Link a sliding table to the two piston rods that drive it. Datum: the table's end face, mid-width, heights from the product's base.

The table is 132 mm wide, with its deck at 80.3. It offers three M6 threads at 26 mm pitch and two 5 mm dowels at ±13, all at height 70.5. The rods are at ±36.5, height 21, in troughs 28 wide with floors at 8. Each ends in a 12 mm spigot, 15.2 mm long between two 22 mm flanges, and needs about 1 mm of sideways freedom. Between and beside the troughs the body rises to 40, and a 32 mm wide rail stands in the middle, to 56.5.

A 20 mm shock absorber comes out of the table at +53, height 66.5. At −53 the plate must carry a stop button with an 8 mm pressed shank. Together the rods push with up to 687 N. 600 a year.

The plate hangs over the body like a saddle. Two legs, 22 mm wide with round ends, reach down into the troughs with 3 mm free each side and 2 mm below. A notch 36 mm wide, up to 58.5, clears the rail by about 2 mm.

I mill it from 6061-T6, 15 mm thick. Each rod's 344 N acts 21.5 mm below the leg's root: 7.4 N m on 22 x 15²/6 = 825 mm³ is 9 MPa. The inner corners get 3.5 mm fillets.

The rod holes are 14 mm, so a 12 mm spigot can float by 1 mm and rods and rail need not agree exactly. One dowel sits in a round hole, the other in a slot 6.5 mm long, so their spacing need not match the table's. The absorber passes through a 21 mm hole; the button has a blind one, 10 mm deep.

CAD program (FreeCAD, mm):

```python
"""End plate. x = 0 is the face that lies on the table."""

import math
import FreeCAD as App
import Part
from FreeCAD import Vector

LEAD_IN, SMALL_LEAD_IN, EDGE_BREAK = 0.5, 0.3, 0.2  # the outer edges of milled pieces are broken too, but drawn sharp
SIDES = (-1, 1)
M6_CLEAR, M6_CBORE, M6_CBORE_DEPTH = 6.6, 11, 6.5
WIDTH = 132
BORE_Y = 36.5
BORE_Z = 21
TABLE_CHAMFER = 3.5
DECK_Z = 80.3
STOP_Y, STOP_Z = 53, 66.5
PLATE_T, PLATE_Z = 15, 42.5
LEG_W, NOTCH_W, NOTCH_Z, PLATE_FILLET = 22, 36, 58.5, 3.5
PLATE_SCREW_PITCH = 26
PLATE_SCREW_Z = 70.5
PLATE_DOWEL_Y = 13
PLATE_DOWEL_D = 5
PLATE_DOWEL_DEPTH = 7
PLATE_SLOT_L = 6.5  # the second dowel's slot
FLOAT_HOLE, ABSORBER_CLEAR = 14, 21
BUTTON_HOLE = 8
BUTTON_HOLE_DEPTH = 10
BORES = [s * BORE_Y for s in SIDES]
BORE_CENTRES = [(y, BORE_Z) for y in BORES]
PLATE_SCREWS = [(k * PLATE_SCREW_PITCH, PLATE_SCREW_Z) for k in (-1, 0, 1)]
PLATE_DOWELS = [(s * PLATE_DOWEL_Y, PLATE_SCREW_Z) for s in SIDES]


def mirrored(half):
    """A closed outline from its right half."""
    return [*half, *[(-u, v) for u, v in reversed(half)]]


def on_face(cutter, way, level, points):
    """Copies of a cutter on the face at x = level with the outward normal way; points are (y, z)."""
    turn = App.Rotation(Vector(0, 0, 1), Vector(way, 0, 0))
    return [cutter.transformed(App.Placement(Vector(level, y, z), turn).toMatrix()) for y, z in points]


def hole_cutter(*steps, point=0, lead=LEAD_IN):
    """What a hole takes away below z = 0: steps of (diameter, depth), a drill's point angle, a chamfered mouth."""
    outline, top = [(0, 0), (steps[0][0] / 2 + lead, 0)], lead
    for d, depth in steps:
        outline += [(d / 2, -top), (d / 2, -depth)]
        top = depth
    outline.append((0, -top - (steps[-1][0] / 2 / math.tan(math.radians(point / 2)) if point else 0)))
    outline.append(outline[0])
    profile = Part.Face(Part.makePolygon([Vector(r, 0, z) for r, z in outline]))
    return profile.revolve(Vector(0, 0, 0), Vector(0, 0, 1), 360)


def end_plate_section():
    points = mirrored([(NOTCH_W / 2, NOTCH_Z), (NOTCH_W / 2, PLATE_Z), (BORE_Y - LEG_W / 2, PLATE_Z), (BORE_Y - LEG_W / 2, BORE_Z),
                       (BORE_Y + LEG_W / 2, BORE_Z), (BORE_Y + LEG_W / 2, PLATE_Z), (WIDTH / 2, PLATE_Z),
                       (WIDTH / 2, DECK_Z - TABLE_CHAMFER), (WIDTH / 2 - TABLE_CHAMFER, DECK_Z)])
    edges = []
    for (y1, z1), (y2, z2) in zip(points, points[1:] + points[:1]):
        a, b = Vector(0, y1, z1), Vector(0, y2, z2)
        if z1 == z2 == BORE_Z:  # the round end of a leg
            edges.append(Part.Arc(a, Vector(0, (y1 + y2) / 2, BORE_Z - LEG_W / 2), b).toShape())
        else:
            edges.append(Part.LineSegment(a, b).toShape())
    return Part.Face(Part.Wire(edges))


def slot_section(y, z):
    r, half = PLATE_DOWEL_D / 2, (PLATE_SLOT_L - PLATE_DOWEL_D) / 2
    a, b = Vector(0, y - half, z - r), Vector(0, y + half, z - r)
    c, d = Vector(0, y + half, z + r), Vector(0, y - half, z + r)
    return Part.Face(Part.Wire([
        Part.LineSegment(a, b).toShape(),
        Part.Arc(b, Vector(0, y + half + r, z), c).toShape(),
        Part.LineSegment(c, d).toShape(),
        Part.Arc(d, Vector(0, y - half - r, z), a).toShape(),
    ]))


plate = end_plate_section().extrude(Vector(-PLATE_T, 0, 0))
inside = []
for e in plate.Edges:
    c = e.CenterOfMass
    if abs(c.x + PLATE_T / 2) < 0.01 and (
            abs(c.z - NOTCH_Z) < 0.01 or abs(c.z - PLATE_Z) < 0.01 and abs(abs(c.y) - BORE_Y) < LEG_W / 2 + 0.01):
        inside.append(e)
plate = plate.makeFillet(PLATE_FILLET, inside)

screw_hole = hole_cutter((M6_CBORE, M6_CBORE_DEPTH), (M6_CLEAR, PLATE_T), lead=EDGE_BREAK)
float_hole = hole_cutter((FLOAT_HOLE, PLATE_T))
absorber_hole = hole_cutter((ABSORBER_CLEAR, PLATE_T), lead=SMALL_LEAD_IN)
button_hole = hole_cutter((BUTTON_HOLE, BUTTON_HOLE_DEPTH), point=140)
dowel_hole = hole_cutter((PLATE_DOWEL_D, PLATE_DOWEL_DEPTH), point=140, lead=SMALL_LEAD_IN)

cutters = on_face(screw_hole, -1, -PLATE_T, PLATE_SCREWS)
cutters += on_face(float_hole, -1, -PLATE_T, BORE_CENTRES)
cutters += on_face(absorber_hole, -1, -PLATE_T, [(STOP_Y, STOP_Z)])
cutters += on_face(button_hole, -1, -PLATE_T, [(-STOP_Y, STOP_Z)])
# One dowel locates the plate in a hole; the other clocks it in a slot, which takes up their distance
cutters += on_face(dowel_hole, 1, 0, PLATE_DOWELS[:1])
slot_y, slot_z = PLATE_DOWELS[1]
cutters.append(slot_section(slot_y, slot_z).extrude(Vector(-PLATE_DOWEL_DEPTH, 0, 0)))
for cutter in cutters:
    plate = plate.cut(cutter)

slot_mouth = [e for e in plate.Edges
              if abs(e.CenterOfMass.x) < 0.01
              and abs(e.CenterOfMass.y - slot_y) < PLATE_SLOT_L / 2 + 0.01
              and abs(e.CenterOfMass.z - slot_z) < PLATE_DOWEL_D / 2 + 0.01]
plate = plate.makeChamfer(SMALL_LEAD_IN, slot_mouth)

result = plate
Part.show(result)
```
